This is one of two folding blades on a drone's clockwise rotor (seen from above). Distances run from the blade's pivot, which is 36 mm from the shaft.

- Pivot: an 11.97 mm steel bush. Washers above and below leave 10.4 mm for the root.
- The blade swings 97° each way. The hub's block, 22 mm wide, stands 16.5 mm from the pivot, toward the shaft.
- Neighbouring shafts are 880 mm apart, so tips must stay well within 440 mm of the shaft.
- Lift per blade: 42 N at 3,200 rpm in hover, 88 N at 4,500 rpm.
- The moulder allows no wall over 4.5 mm. A ready-made core of glass-filled nylon therefore lies in the mould: 24 × 3.8 mm at the root, thinning to 1.2 mm where it ends at 95 mm.
- Spray, grit and sun.
- 1,200 a year.

Centrifugal pull rules the root. The whole blade weighs 91 g with its centre of mass 174 mm from the shaft, so at 4,500 rpm it pulls 3.5 kN. The root is 30 mm wide and 10 thick with a 12.2 mm eye. Even if the core carried nothing, about 130 mm² beside the eye would see 27 MPa on average.

I mould it in PA6-GF30 over the core, so that the two fuse and each skin at the root is only 3.1 mm. Behind the pivot it is round, 15 mm in radius, 1.5 mm from the hub's block; at 97° its flank only just clears.

The core's rear edge follows the widening blade: it lies 14 mm behind the line through the pivot at 24 mm out, and 15 mm at 42 mm out. If it stayed 11 to 12 mm behind that line, the nylon between the core and the trailing edge would be up to 5.7 mm thick, 1.2 mm over the moulder's limit, and could sink or hold voids. Now it is at most 4.4 mm. At 42 mm out the core is only 1.6 mm thick, which keeps about 0.9 mm of skin over its rear edge. The core's designer is asked to make the core to this same shape.

The root runs into the aerofoil without a step. The chord peaks at 76 mm and the tip is 415 mm from the shaft. The twist falls from 19° to 6.5°, which keeps the pitch near 300 mm a turn over the working length. Most of the edge is 0.8 mm thick, with 2° of draft both ways, so the mould parts there.

The part in FreeCAD (millimetres):

```python
"""Blade CW."""

import math
import FreeCAD as App
import Part
from FreeCAD import Vector


def tan(angle):
    return math.tan(math.radians(angle))


PIVOT_D = 12
ROOT_W = 30
ROOT_L = 14
ROOT_T = 10
BLADE_DRAFT = 2
LAND = 0.8
BLADE = [(ROOT_L, ROOT_W / 2, ROOT_W / 2, ROOT_T, ROOT_T, 0), (24, 15.2, 15.6, 9.6, 7.5, 1), (42, 18, 22, 7.8, 2.4, 11), (66, 25, 37, 5.4, LAND, 19),
         (95, 28, 44, 4.5, LAND, 19), (140, 27, 43, 4.2, LAND, 15), (200, 24, 37, 3.7, LAND, 11.5), (270, 21, 30, 3.1, LAND, 9), (325, 17, 25, 2.6, LAND, 7.5),
         (356, 12, 22, 2.2, LAND, 7), (372, 4, 19, 1.9, LAND, 6.5), (379, -4, 15, 1.7, LAND, 6.5)]
AEROFOIL = [(0.0, 0, 0), (0.1, 0.5, -0.25), (0.35, 0.68, -0.32), (0.7, 0.45, -0.15), (1.0, 0, 0)]  # along the chord, upper and lower skin
# The core's rear edge follows the blade's from 24 to 42 mm out, so that no wall behind it passes 4.5 mm
CORE = [(0.1, 0.9, 3.8), (0.1, 0.95, 3.8), (0.08, 0.83, 1.6), (0.12, 0.58, 1.6), (0.25, 0.45, 1.2)]  # at each station: its edges along the chord, and its thickness
CORE_CAMBER, CORE_PIPS, PIP_D = 0.16, [(9, 7), (9, -7), (-9, 0), (54, 0), (84, 3)], 2  # the pips hold it in the middle of the blade's mould


def blade_point(row, hand, chord, lift=0, inset=0):
    x, lead, trail, *_, pitch = row
    y = lead - inset - (lead + trail - 2 * inset) * chord
    return Vector(x, hand * y, y * tan(pitch) + lift)


def spline(points, parameters):
    curve = Part.BSplineCurve()
    curve.interpolate(Points=points, Parameters=parameters)
    return curve.toShape()


def blade_section(row, hand):
    """An aerofoil between two edges, which are drafted both ways from the chord."""
    thickness, edge = row[3:5]
    upper, lower = ([blade_point(row, hand, p[0], s * edge / 2 + (thickness - edge) * p[k], edge / 2 * tan(BLADE_DRAFT)) for p in AEROFOIL] for s, k in ((1, 1), (-1, 2)))
    stations, nose, tail = [p[0] for p in AEROFOIL], blade_point(row, hand, 0), blade_point(row, hand, 1)
    return Part.Wire([spline(upper, stations), Part.makeLine(upper[-1], tail), Part.makeLine(tail, lower[-1]),
                      spline(lower[::-1], [1 - s for s in stations[::-1]]), Part.makeLine(lower[0], nose), Part.makeLine(nose, upper[0])])


def polygon_face(points):
    """A face in the YZ plane."""
    corners = [Vector(0, y, z) for y, z in points]
    return Part.Face(Part.makePolygon(corners + corners[:1]))


def blade_root(width, thickness):
    """Round behind the pivot, and drafted both ways from its middle."""
    face = width / 2 - thickness / 2 * tan(BLADE_DRAFT)
    flank = [(face, -thickness / 2), (width / 2, 0), (face, thickness / 2)]
    block = polygon_face(flank + [(-y, -z) for y, z in flank]).extrude(Vector(ROOT_L, 0, 0))
    back = polygon_face([(0, -thickness / 2), *flank, (0, thickness / 2)]).revolve(Vector(0, 0, 0), Vector(0, 0, 1), 180)
    return block.fuse(back).removeSplitter()


def blade_body(hand):
    """The root is solid, and runs into the aerofoil without a step."""
    blade = Part.makeLoft([blade_section(row, hand) for row in BLADE], True, False, False, 8)
    eye = Part.makeCylinder((PIVOT_D + 0.2) / 2, 2 * ROOT_T, Vector(0, 0, -ROOT_T))
    return blade.fuse(blade_root(ROOT_W, ROOT_T)).cut(eye)


def core_section(row, core, hand):
    """Its corners, from the leading edge over the top; the fourth is the trailing edge."""
    nose, tail, thickness = core
    lift, inset = CORE_CAMBER * (row[3] - row[4]), thickness / 2 * tan(BLADE_DRAFT)
    return [blade_point(row, hand, chord, lift + s * thickness / 2) + Vector(0, hand * inset * way * abs(s), 0)
            for chord, s, way in ((nose, 0, -1), (nose, 1, -1), (tail, 1, 1), (tail, 0, 1), (tail, -1, 1), (nose, -1, -1))]


def core_body(hand):
    """With its pips run on past the blade's skins."""
    sections = [core_section(row, core, hand) for row, core in zip(BLADE, CORE)]
    body = Part.makeLoft([Part.makePolygon(corners + corners[:1]) for corners in sections], True, True)
    root = blade_root(ROOT_W * (CORE[0][1] - CORE[0][0]), CORE[0][2])
    pips = [Part.makeCylinder(PIP_D / 2, 2 * ROOT_T, Vector(x, hand * y, -ROOT_T)) for x, y in CORE_PIPS]
    return body.multiFuse([root] + pips)


hand = -1

result = blade_body(hand).cut(core_body(hand))
Part.show(result)
```
